- Protects motor leads where they pass through the cast floor of a terminal box. Two such openings in each motor, so 10,000 a year.
- Opening: 36 × 8 mm with 3 mm corners at the top, its walls closing in by 2° as cast. The floor is 4.5 to 9.5 mm thick.
- Up to seven leads, 1 to 1.6 mm in diameter, go through side by side.
- It is pushed in from above by hand and must stay when leads are pulled.
- Warm, with some vibration, inside a sealed motor. At full load the windings that the leads come from reach about 105 °C, and 125 °C where the motor hangs in still air.

As-cast edges would chafe the leads, and machining them costs more than a rubber sleeve. This one is moulded in silicone of about 60 Shore A, soft enough to push in and to take up the casting's scatter. Nitrile lasts only to about 100 °C, and the leads bring heat from windings at 105 to 125 °C, so it would harden in time. Silicone stands 200 °C. It shrinks more than nitrile, and the mould is sized for that.

The sleeve follows the opening's 2° slope and is 0.1 mm oversize on each side. A barb 2 mm down adds to that, so it is oversize by about 0.3 mm a side there. That is not enough to resist a pull. The long walls, 30 mm between the corners and about 1 mm thick, have nothing behind them: a few hundredths of a newton bow them into the slot by 0.3 mm, so only the ends grip, and the barb has no edge to catch under. A lead pulled at a slant could lift the bush out, so when it is fitted, its flange is stuck to the floor with a bead of neutral-cure silicone, which holds on silicone rubber too. The rubber is soft enough for the barb to strip from a plain mould.

A flange 1.2 mm thick and 1 mm wider all round stops the bush on the floor and covers the upper edge. The sleeve is 9 mm long. It comes out below a thin floor, and where the floor is thickest it ends 0.5 mm short of the lower edge. There its wall of about 1 mm holds off a lead at the end of the slot until it leans out by about 60°. A 7 mm sleeve would end 2.5 mm short, and a lead that leaned by more than about 20° would rub on the bare cast edge. The sleeve clears the winding's end caps, which lie 9.7 mm below the top of the floor, by 0.7 mm. The slot inside, 34 by 6 mm at the top, lets all the leads lie flat in one row.

CAD program (OpenSCAD, mm):

```openscad
// Lead bush, silicone rubber. Keeps the leads off the casting: a flange on z = 0, which is stuck down, and below it a sleeve with a barb.

$fn = 96;

LEAD_WAY = [36, 8];
LEAD_WAY_R = 3;  // corner radius
BUSH_L = 9;  // length of the sleeve
BUSH_FLANGE = 1.2;  // thickness of the flange
eps = 0.01;

// The lead way, outset and drawn out from z = 0, narrowing as it goes; a negative depth goes down.
module drafted_way(outset, depth, angle) {
    r = LEAD_WAY_R + outset;
    h = abs(depth);
    mirror([0, 0, depth < 0 ? 1 : 0])
        hull()
            for (x = [-1, 1], y = [-1, 1])
                translate([x * (LEAD_WAY[0] / 2 - LEAD_WAY_R), y * (LEAD_WAY[1] / 2 - LEAD_WAY_R), 0])
                    cylinder(h = h, r1 = r, r2 = r - h * tan(angle));
}

module lead_bush_opening() {
    angle = 1.5;
    translate([0, 0, BUSH_FLANGE + eps])
        drafted_way(-1 + eps * tan(angle), -BUSH_FLANGE - BUSH_L - 2 * eps, angle);
}

module bush() {
    difference() {
        union() {
            drafted_way(1, BUSH_FLANGE, 3);
            drafted_way(0.1, -BUSH_L, 2);
            // barb
            translate([0, 0, -2])
                drafted_way(0.25, -1.5, 12);
        }
        lead_bush_opening();
    }
}

bush();
```
